- Holds the ball of a swing's swivel, which tilts in every direction. Datum: the ball's centre.
- The bronze ball, 48 mm across, drops in from above and presses down with 3,900 N at proof.
- A 19.9 mm shaft leaves the ball downwards and must tilt at least 30° every way. A flat plate sits square on it, its top 34.5 mm from the centre, and must never touch the housing.
- Above: a steel mounting plate, underside at +35 mm, 6 mm thick, with a 54 mm hole. The joint is permanent.
- A cap closes the top: a 48.7 mm plug with an O-ring at +26 mm, and a flange resting at +38 mm.
- An M6 grease nipple with a 7 mm hexagon enters from the side at +13 mm. Old grease must find a way out below.
- Outdoors; 3,000 a year.

It must weld to the plate, so I turn it from thick S355 tube, 58 mm across, and plate it after welding. Being open at both ends, it lets the plating baths drain.

A 49 mm bore passes the ball and takes the cap, with a taper at the top for the O-ring. The ball rests on a spherical band between the 42 mm throat and about 46 mm. That is far enough below the equator not to wedge. Its projected area less the flutes is 240 mm², so 3,900 N gives 16 MPa. Three 6 mm flutes carry grease across it.

The mouth flares at 35°, so the shaft stops along a line and not on an edge. With the bottom at −20 mm and its edge rounded to 2.5 mm, the plate on the shaft clears by about 2.5 mm.

A 53.7 mm rim, 3 mm high, locates the mounting plate. The nipple gets a 10 mm spot face and 4 mm of thread.

The part in CadQuery (millimetres):

```python
"""Housing."""

import math
import cadquery as cq


def cos(angle):
    return math.cos(math.radians(angle))


def tan(angle):
    return math.tan(math.radians(angle))


HOUSING_D, HOUSING_H, HOUSING_EDGE, HOUSING_BOTTOM = 58, 55, 2.5, -20
STEM_D = 20
TILT = 35  # the mouth flares by this angle and stops the stem
PLAY = 0.1  # of the stem in the ball and of the ball in its seat
BALL_D = 48
BORE_D, BORE_END, THROAT_D = 49, -5.5, 42  # the seat lies between them, far enough under the equator not to wedge
FLUTES, FLUTE_D = 3, 6  # let grease across the seat and out of the mouth
PILOT_HOLE, PILOT_L, SLIP = 54, 3, 0.3  # the housing's rim and the cap's flange lie in the plate's hole
LEAD_L, LEAD_IN = 2, 0.6  # for the O-ring
NIPPLE_Z, SPOT_D, SPOT_DEPTH = 13, 10, 0.5  # spot-faced M6 port at the back, for a DIN 71412 grease nipple
SHANK_D = STEM_D - PLAY
HOUSING_TOP = HOUSING_BOTTOM + HOUSING_H
PILOT_D, PILOT_TOP = PILOT_HOLE - SLIP, HOUSING_TOP + PILOT_L
THROAT_END = (SHANK_D / cos(TILT) - THROAT_D) / 2 / tan(TILT)
GREASE_NIPPLE_D = 6  # thread, major diameter


def mouth_radius(z):
    """The housing's mouth at height z: the stem lies along it when it is fully tilted."""
    return SHANK_D / 2 / cos(TILT) - z * tan(TILT)


housing = (
    cq.Workplane("XZ")
    .polyline([
        (HOUSING_D / 2, HOUSING_BOTTOM), (HOUSING_D / 2, HOUSING_TOP), (PILOT_D / 2, HOUSING_TOP), (PILOT_D / 2, PILOT_TOP),
        (BORE_D / 2 + LEAD_IN, PILOT_TOP), (BORE_D / 2, PILOT_TOP - LEAD_L), (BORE_D / 2, BORE_END),
        (THROAT_D / 2, BORE_END + (THROAT_D - BORE_D) / 2), (THROAT_D / 2, THROAT_END), (mouth_radius(HOUSING_BOTTOM), HOUSING_BOTTOM),
    ])
    .close()
    .revolve(360, (0, 0, 0), (0, 1, 0))
    .faces("<Z").edges(cq.selectors.RadiusNthSelector(-1)).fillet(HOUSING_EDGE)
    .cut(cq.Workplane("XY").sphere((BALL_D + PLAY) / 2))  # the ball's seat
)

flutes = (
    cq.Workplane("XY")
    .polarArray(THROAT_D / 2, 0, 360, FLUTES)
    .circle(FLUTE_D / 2)
    .extrude(HOUSING_BOTTOM)
)
housing = housing.cut(flutes)

housing = (
    housing.copyWorkplane(cq.Workplane("ZX", origin=(0, HOUSING_D / 2, NIPPLE_Z)))
    .pushPoints([(0, 0)])
    .cboreHole(GREASE_NIPPLE_D, SPOT_D, SPOT_DEPTH, HOUSING_D / 2)
)

result = housing
```
